The foreline of our diffusion pump turns from horizontal to vertical, and this is the vertical part. It also houses an oil baffle that fitters lift out from above for cleaning.

Take the foreline flange's sealing face as zero and measure down. The flange has a socket 42.4 mm across whose floor is at 6.7 mm. The horizontal tube, 42 mm outside with a 1.5 mm wall, has its axis at 162.6 mm and comes from the pump's side. The baffle's plates are 38 mm across; the top one ends at 39 mm. A spring ring of 2 mm round wire, 40 mm outside when fitted, must sit at 36.5 mm and stop the baffle from rising.

Outside, cooling tube and a water port are brazed on. The pressure is 1 bar from outside, the inside sees oil vapour, and every joint must be vacuum tight. 300 a year.

Stock 304 tube, 42 x 1.5 mm, does the job with a saw cut at each end and one groove. It is the same size as the horizontal tube, so with both cut at 45° the two ovals match edge to edge and no bought elbow is needed. Its centre line is 155.9 mm long.

The 39 mm bore lets the 38 mm baffle plates slide with 0.5 mm a side, which leaves little room for vapour to slip past them.

The ring's groove is turned inside, 40 mm across and 2.2 mm wide, so the 2 mm wire drops in with 0.2 mm to spare. It lies 36.5 mm below the flange face and leaves the baffle 1.5 mm of lift. The groove is only 0.5 mm deep because the wall is thin; 1 mm remains behind it. Air pressure there gives 0.1 x 21 / 1 = 2.1 MPa. Even a long tube only 1 mm thick all over, 41 mm across the middle of its wall, would cave in at 2 x 193 000 / 0.91 x (1 / 41)³ = 6.2 MPa, some 60 times the 0.1 MPa on it, so the tube needs no thicker wall.

The part in FreeCAD (millimetres):

```python
"""Foreline riser.

The origin is where its axis meets the horizontal tube's, 162.6 mm below the
flange's sealing face; z runs up and x toward the pump. HEIGHT, FORE_TOP and the
names that end in _Z are heights above the pump's foot.
"""

from math import sqrt

import FreeCAD as App
import Part
from FreeCAD import Vector

HEIGHT = 470
FORE_D, FORE_WALL = 42, 1.5
OUTLET = dict(t=12.7, socket=6)
FORE_Z = 155
FORE_TOP = HEIGHT - 152.4
RISER_L = FORE_TOP - OUTLET["t"] + OUTLET["socket"] - FORE_Z
ROD_D, BAFFLE_ROD_L, BAFFLE_GRIP = 4, 150, 8
BAFFLE_ROD_Z = FORE_Z - sqrt((FORE_D / 2 - FORE_WALL) ** 2 - (ROD_D / 2) ** 2)
BAFFLE_Z = BAFFLE_ROD_Z + BAFFLE_ROD_L - BAFFLE_GRIP
SNAP_R = 19
SNAP_WIRE = 2
SNAP_SLOT = 2.2
SNAP_Z = BAFFLE_Z + 3.5


def ring(d, bore, length):
    return Part.makeCylinder(d / 2, length).cut(Part.makeCylinder(bore / 2, length))


def mitred(length):
    tube = ring(FORE_D, FORE_D - 2 * FORE_WALL, length + FORE_D)
    tube.translate(Vector(0, 0, -FORE_D))
    # everything below the plane z = x
    a = 2 * FORE_D
    corners = [Vector(-a, -a, -a), Vector(a, -a, a), Vector(a, -a, -a)]
    wedge = Part.Face(Part.makePolygon(corners + corners[:1])).extrude(Vector(0, 2 * a, 0))
    return tube.cut(wedge)


# the groove of the ring that keeps the baffle in
groove = Part.makeCylinder(SNAP_R + SNAP_WIRE / 2, SNAP_SLOT, Vector(0, 0, SNAP_Z - FORE_Z - SNAP_SLOT / 2))

result = mitred(RISER_L).cut(groove)
Part.show(result)
```
